This part joins the right upright of a 150 kg hand truck to its wheel axle. Taking the axle's centre as datum, the upright's centreline is 144 mm forward, with M8 bolts 229 mm above and 72 mm below; the upright is 38 mm deep and its outer face lies 170 mm from the truck's middle. The 20 mm axle passes through and must be kept from turning. The tyre's inner face is 180.5 mm from the middle. A track carrier swings on the axle, and within 60 mm of it fills the space out to 164.5 mm from the middle. Its stop finger, 150.5 to 163 mm from the middle, comes down on this part 60 to 95 mm from the axle, towards the lower bolt, with 2.4 kN. The wheel pushes up with 910 N. It works outdoors; 1,000 a year.

The axle and two bolts make a triangle, so I use an open A of two 28 mm wide arms instead of a full plate. The part is milled from 20 mm 6061-T6 and anodised.

Its outer face is 174 mm from the truck's middle, 6.5 mm clear of the tyre. A rebate takes the upright and leaves 4 mm lugs on its outer face. Within 60 mm of the axle I thin the plate to 9 mm, which leaves 0.5 mm to the swinging carrier. Beyond that radius the full thickness reaches inward and gives the stop finger a land 9 mm wide.

The finger's load bends the lower arm. Treating that as a beam 161 mm long, the moment where the thin part ends is 75 N m. Over 9 × 28² / 6 = 1,176 mm³ that is 64 MPa. An M5 set screw from below holds the axle.

The part in build123d (millimetres):

```python
"""Right bracket.

The origin is the axle's centre in the outer face, 174 mm from the truck's middle; x points forward, y up and z outward.
AXLE, BRACKET_BOLTS and BRACKET_KNEE are measured from the upright's centreline and the ground.
"""

import math
from build123d import *

RIGHT, LEFT = SIDES = (-1, 1)
LOW = (Align.CENTER, Align.CENTER, Align.MIN)
HIGH = (Align.CENTER, Align.CENTER, Align.MAX)
CLEAR = {3: 3.4, 4: 4.5, 5: 5.5, 6: 6.6, 8: 9}  # ISO 273 clearance holes
POST_D = 38
AXLE = Vector(-144, 127)
AXLE_D = 20
BRACKET_T, BRACKET_LUG, BRACKET_W, BRACKET_BOSS_R = 20, 4, 28, 24
BRACKET_BOLTS = (356, 55)
BRACKET_KNEE = (-44, 356)
BRACKET_THIN, BRACKET_THIN_R = 9, 60  # cut back round the axle for the track carrier


def at(x, y, z, way, x_dir=None):
    """A place whose z points along way."""
    return Location(Plane((x, y, z), x_dir=x_dir, z_dir=way))


def polar(r, angle):
    return Vector(r, 0).rotate(Axis.Z, angle)


def heading(v):
    return math.degrees(math.atan2(v.Y, v.X))


ORIGIN = Vector(0, 0)


def belted(*circles):
    """The outline of a band round two circles (centre, radius)."""
    (a, ra), (b, rb) = [(Vector(c), r) for c, r in circles]
    way, lean = heading(b - a), math.degrees(math.acos((ra - rb) / (b - a).length))
    with BuildSketch() as band:
        with BuildLine():
            Line(a + polar(ra, way - lean), b + polar(rb, way - lean))
            ThreePointArc(b + polar(rb, way - lean), b + polar(rb, way), b + polar(rb, way + lean))
            Line(b + polar(rb, way + lean), a + polar(ra, way + lean))
            ThreePointArc(a + polar(ra, way + lean), a - polar(ra, way), a + polar(ra, way - lean))
        make_face()
    return band.sketch


def bracket_outline():
    """An open A from the axle to two lugs on the upright."""
    top, low = Vector(0, BRACKET_BOLTS[0]), Vector(0, BRACKET_BOLTS[1])
    half = BRACKET_W / 2
    with BuildSketch() as outline:
        with BuildLine() as spine:
            FilletPolyline(top - AXLE, Vector(BRACKET_KNEE) - AXLE, ORIGIN, radius=28)
        trace(line_width=BRACKET_W)
        add(belted((ORIGIN, half), (low - AXLE, half)))
        with Locations(top - AXLE):
            Circle(half)
        Circle(BRACKET_BOSS_R)
    return outline.sketch


s = RIGHT

with BuildPart() as bracket:
    with BuildSketch():
        add(bracket_outline())
    extrude(amount=-BRACKET_T)
    with Locations((-AXLE.X, 0, -BRACKET_LUG)):
        Box(POST_D, 600, BRACKET_T, align=HIGH, mode=Mode.SUBTRACT)  # rebate for the upright
    with Locations((0, 0, -BRACKET_THIN)):
        Cylinder(BRACKET_THIN_R, BRACKET_T, align=HIGH, mode=Mode.SUBTRACT)
    for point, d in [(AXLE, AXLE_D)] + [(Vector(0, z), CLEAR[8]) for z in BRACKET_BOLTS]:
        with Locations(point - AXLE):
            Cylinder(d / 2, BRACKET_T, align=HIGH, mode=Mode.SUBTRACT)
    with Locations(at(0, 0, -BRACKET_THIN / 2, (0, -1, 0))):
        Cylinder(2.5, BRACKET_BOSS_R + 1, align=LOW, mode=Mode.SUBTRACT)  # M5 set screw on the axle
    if s == LEFT:
        mirror(about=Plane.XY, mode=Mode.REPLACE)

result = bracket.part
```
